- Covers the aileron servo in the underside of a drone's wing and keeps out grass and grit.
- Datum: the point under the servo's output axis, in line with the pushrod; x outboard, y aft, in mm.
- Servo recess: x −33.5 to 0. The servo's ears need y −13 to 28. A lead recess goes on to x −41.5, between y −4 and 24.
- The servo's arm stands at x −3.5, is 1.5 thick and comes out through the part. At skin level it sweeps about 10 fore and aft. The pushrod runs aft at x 0 and is 1.6 thick.
- It should lie flush with the skin and peel off for a servo change.
- Load: only air and grass.
- The left and right wings need one each: 3,000 a year.

There is no load to speak of, so the thinnest sheet that stays flat will do: 0.5 mm ABS, die cut in one stroke. It sinks into a shallow seat in the foam and is glued at its edge. ABS ages in the sun, but the cover is cheap and comes off anyway when a servo is changed.

It is 58 × 50 with 3 mm corners, centred at x −16, y 9, because the servo lies inboard and aft of its output. It overlaps the ears' room by about 3 in front and 6 behind, and the lead recess by 3.5. A cover 6 shorter would leave the last 2.5 mm of that recess open: a gap 28 long that lets in grit, and where the sheet's edge has nothing to be glued to. The seat, 0.5 deep, needs the same 58 × 50 outline about the same centre. It crosses the joint between the wing panel and its spar cover, so the designer of those two is asked to cut it 6 further inboard in both.

The slot is 7 × 26. It spans x −6 to 1, which takes both arm and rod, and leaves about 3 beyond the arm's sweep at each end. A flat sheet can be turned over, so one die serves both wings.

The part in CadQuery (millimetres):

```python
"""Servo cover."""

import cadquery as cq

ARM_ASIDE = 3.5
SERVO_COVER, SERVO_COVER_AT, SERVO_COVER_T = (58, 50), (-16, 9), 0.5  # reaches past the lead recess
SERVO_COVER_R, ARM_SLOT, ARM_SLOT_X, ARM_SLOT_R = 3, (7, 26), 1 - ARM_ASIDE, 1.5

cover = (
    cq.Workplane("XY")
    .center(*SERVO_COVER_AT)
    .rect(*SERVO_COVER)
    .extrude(SERVO_COVER_T)
    .edges("|Z")
    .fillet(SERVO_COVER_R)
)
arm_slot = (
    cq.Workplane("XY")
    .center(ARM_SLOT_X, 0)
    .rect(*ARM_SLOT)
    .extrude(SERVO_COVER_T)
    .edges("|Z")
    .fillet(ARM_SLOT_R)
)

result = cover.cut(arm_slot)
```
